Inside the shell of a telescopic column's middle stage, three upright members each hold a guide rail straight and tie the stage's bottom collar, at z 6, to its head plate, at z 791; 240 are needed a year. Measured from the column's axis, the shell's inner face is at 112, with 1 kept for shims, and the base of the rail (15 wide, 680 long from z 50, M3 holes every 40 from z 70) is at 102.5, with blocks running 4 above that base and loading it with up to 1.2 kN; the end plates take M5 screws at ±12, 106 from the axis, the shell M6 at ±20, z 25, and an end stop M4 at ±8, z 38. M3 screws for outer guide blocks also pass through from inside, at ±12.5 and z 506, 526, 736 and 756.

This is a bar with many holes, so I saw it from 62 × 10 flat bar in 6061, 785 long, and drill it in a jig. It spans from 101 to 111 and leaves 2.5 of wall each side of the M5 end threads.

The rail needs a straight edge more than a strong bed. A seat 1.5 deep is milled 15.4 wide: the rail lies against one shoulder, and the 0.4 of play is all on the other side. The seat is 696 long, so its round ends lie beyond the rail. Nine M3 threads, at every second rail hole, hold it down.

The running blocks pass only 2.5 above the bar's face, and an M3 cap head is 3 high. The through screws therefore sit in counterbores 5.5 deep, which clear the rail's seat by 1.5.

Both ends are tapped 15 deep, so the bar itself carries the pull between collar and head.

The model, in CadQuery:

```python
"""Middle rail carrier."""

from math import radians, tan
import cadquery as cq

PITCH = {3: 0.5, 4: 0.7, 5: 0.8, 6: 1, 8: 1.25, 10: 1.5, 12: 1}  # M12 is a sensor's fine thread
CORE = {3: 2.5, 4: 3.3, 5: 4.2, 6: 5, 8: 6.8, 10: 8.5, 12: 11}
CLEAR = {3: 3.4, 4: 4.5, 5: 5.5, 6: 6.6, 8: 9, 10: 11}
COUNTERBORE = {3: 6.2, 4: 8.2, 5: 9.5, 6: 11}
Z_CHASSIS = 2250
STROKE, OUT = 400, 265
APOTHEM = (146, 116, 86)
NARROW_WALL = 4
SHIM_T = 1  # nominal; shims of 0.5 to 1.5, picked to suit each extrusion, lie wherever a tube meets a carrier, a plug or a guide block
RAIL_SEAT = 1.5
RAIL_PLAY = 0.4
BUFFER_H = 30
Z_STAGE = (1450, 1140, 815)
MOUTH_SCREWS = ((25, 25), (20, 25), (17, 45))  # bright pair on each narrow face: half spacing, height
COLLAR_T = 6
HEAD_T = 12
CLOSED_GAP = 90  # between the heads of the moving stages
STAGE_TOP = (Z_CHASSIS - HEAD_T - Z_STAGE[0],
             Z_CHASSIS - 2 * HEAD_T - BUFFER_H - OUT - Z_STAGE[1],
             Z_CHASSIS - 2 * HEAD_T - BUFFER_H - CLOSED_GAP - 2 * OUT - Z_STAGE[2])
CARRIER_W, CARRIER_T = 62, 10
GUIDE_L = 680
GUIDE_Z = 50
GUIDE_W = 15
GUIDE_PITCH = 40
SLIDER_L = 42
SLIDER_SINK = 5.5
STOP_H = 14
STOP_SCREW = 8
STOP_PAD = 5


def grid(dx, dy, centre=(0, 0)):
    return [(centre[0] + x, centre[1] + y) for y in sorted({-dy / 2, dy / 2}) for x in sorted({-dx / 2, dx / 2})]


GUIDE_HOLES = [(0, GUIDE_PITCH * (k + 0.5)) for k in range(GUIDE_L // GUIDE_PITCH)]
GUIDE_SCREWS = [(0, GUIDE_Z + z) for _, z in GUIDE_HOLES[::2]]
STOP_HOLES = grid(2 * STOP_SCREW, 0, (0, GUIDE_Z - STOP_PAD - STOP_H / 2))
SLIDER_HOLES = grid(25, 20)


def mouth_screws(stage):
    half, z = MOUTH_SCREWS[stage]
    return grid(2 * half, 0, (0, z))


def sliders_z(stage):
    """Heights of a moving stage's guide blocks: the lower one meets its stop at full stroke."""
    return Z_STAGE[stage - 1] + GUIDE_Z + SLIDER_L / 2 + STROKE - OUT - Z_STAGE[stage], STAGE_TOP[stage] - 45


def slider_screws(stage):
    return [(x, z + dz) for z in sliders_z(stage) for x, dz in SLIDER_HOLES]


def carrier_ends(stage):
    return grid(24, 0, (0, -carrier_face(stage) - CARRIER_T / 2))


def shim_face(stage):
    return APOTHEM[stage] - NARROW_WALL - SHIM_T


def carrier_face(stage):
    return shim_face(stage) - CARRIER_T


def tapped(m, depth):
    """A tapped hole's volume, from its mouth at the origin up along z."""
    core, drill = CORE[m] / 2, depth + 3 * PITCH[m]
    return (
        cq.Workplane("XZ")
        .polyline([(0, 0), (m / 2, 0), (m / 2, depth), (core, depth),
                   (core, drill), (0, drill + core / tan(radians(59)))])
        .close()
        .revolve(360, (0, 0), (0, 1))
    )


stage = 1

face, t = carrier_face(stage), CARRIER_T
bar = (
    cq.Workplane("XZ", origin=(0, -face, 0))
    .moveTo(0, (COLLAR_T + STAGE_TOP[stage]) / 2)
    .rect(CARRIER_W, STAGE_TOP[stage] - COLLAR_T)
    .extrude(t)
    .pushPoints([(RAIL_PLAY / 2, GUIDE_Z + GUIDE_L / 2)])
    .slot2D(GUIDE_L + GUIDE_W + 1, GUIDE_W + RAIL_PLAY, 90)
    .cutBlind(RAIL_SEAT)
    .pushPoints(GUIDE_SCREWS).circle(3 / 2).cutBlind(t)
    .pushPoints(STOP_HOLES).circle(4 / 2).cutBlind(t)
    .pushPoints(mouth_screws(stage)).circle(6 / 2).cutBlind(t)
    .pushPoints(slider_screws(stage)).circle(CLEAR[3] / 2).cutBlind(t)
    .pushPoints(slider_screws(stage)).circle(COUNTERBORE[3] / 2).cutBlind(SLIDER_SINK)
)

end_hole = tapped(5, 15)
for x, y in carrier_ends(stage):
    bar = bar.cut(end_hole.translate((x, y, COLLAR_T)))
    bar = bar.cut(end_hole.mirror("XY").translate((x, y, STAGE_TOP[stage])))

result = bar
```
